A serving robot's round head must sit on its torso without a gap, although the mast inside varies by a few millimetres from robot to robot. This part joins the head to the mast. The datum is the torso's top edge, on the neck's axis; -y is the front.

- Mast: a steel tube, 25 mm across, ending at z = 33.
- The torso's neck is 84 mm across inside, and up to 2 mm less on the diagonals.
- The head is an ABS shell, a sphere of 125.5 mm inner radius centred at z = 119, with an 85 mm opening at the bottom. Its front half is fixed to this part; its back half comes off.
- Four thin eye leads, 1.4 mm each, come up at y = -33.
- The head weighs about 1 kg and doesn't move in use. Hard stops reach about 2 m/s².
- 300 a year.

Height has to be set at assembly, so the collar slides on the mast's tube and is clamped where the head meets the torso. A hard stop brings only 1 kg × 2 m/s² × 119 mm = 0.24 N m, so plastic will do. ABS also bonds to the head.

Nearly every face is round, so it is turned from a billet. The bore is 25.2 mm and 36 mm long. A disc 104 mm across has a spherical underside that fits the inside of the head round its opening. An 81 mm spigot reaches 10 mm down into the torso's neck, with at least 0.5 mm of clearance all round.

A 4 mm slit runs from the bore out through the back, and an M5 screw closes it through a 5.5 mm hole. Two milled notches in the 56 mm hub give its head and nut flat seats 26 mm apart. They are at the back, where a tool reaches them with the rear of the head off. An 8 mm hole in front passes the eye leads.

The part in CadQuery (millimetres):

```python
"""Neck collar."""

import math
import cadquery as cq

THIN_WALL = 2.5
NECK_Z = 1333
HEAD_R, HEAD_Z = 128, 1452
NECK_TUBE_D = 25
NECK_SPIGOT, NECK_BOWL_R, NECK_DISC, NECK_HUB, NECK_CABLE_Y = (81, 10), 52, 8, (56, 26), -33
NECK_SLIT, NECK_NOTCH = 4, (13, 8, 5)  # the slit collar slides on the tube until the head meets the torso, and is clamped there
CLEAR = {2.5: 2.7, 3: 3.4, 4: 4.5, 5: 5.5, 6: 6.6, 8: 9}
BOTH = (1, -1)

VISOR_R = HEAD_R - THIN_WALL


def bowl_height(r):
    """Of the head's inside, above the neck."""
    return HEAD_Z - NECK_Z - math.sqrt(VISOR_R ** 2 - r ** 2) + 0.05


NECK_BORE = NECK_TUBE_D + 0.2
NECK_SCREW_Y = 19.5
NECK_SCREW_Z = 17
NECK_CABLE_HOLE = 8

spigot, deep = NECK_SPIGOT[0] / 2, NECK_SPIGOT[1]
hub, high = NECK_HUB[0] / 2, NECK_HUB[1]
middle = (spigot + NECK_BOWL_R) / 2
collar = (
    cq.Workplane("XZ")
    .polyline([(NECK_BOWL_R, bowl_height(NECK_BOWL_R)), (NECK_BOWL_R, NECK_DISC), (hub, NECK_DISC), (hub, high - 1), (hub - 1, high), (NECK_BORE / 2, high),
               (NECK_BORE / 2, 1 - deep), (NECK_BORE / 2 + 1, -deep), (spigot - 1, -deep), (spigot, 1 - deep), (spigot, bowl_height(spigot))])
    .threePointArc((middle, bowl_height(middle)), (NECK_BOWL_R, bowl_height(NECK_BOWL_R)))
    .close()
    .revolve(360, (0, 0, 0), (0, 1, 0))
)
cable_hole = cq.Workplane("XY").center(0, NECK_CABLE_Y).circle(NECK_CABLE_HOLE / 2).extrude(high, both=True)

x, y, corner = NECK_NOTCH
notches = (
    cq.Workplane("XY", origin=(0, 0, NECK_DISC))
    .pushPoints([(s * (x + hub / 2), y + hub / 2) for s in BOTH])
    .rect(hub, hub)
    .extrude(high)
    .edges("|Z")
    .fillet(corner)
)
slit = cq.Workplane("XY").box(NECK_SLIT, 2 * NECK_BOWL_R, 3 * high, centered=(True, False, True))
screw_hole = (
    cq.Workplane("YZ", origin=(0, NECK_SCREW_Y, NECK_SCREW_Z))
    .circle(CLEAR[5] / 2)
    .extrude(NECK_BOWL_R, both=True)
)

result = collar.cut(cable_hole).cut(notches).cut(slit).cut(screw_hole)
```
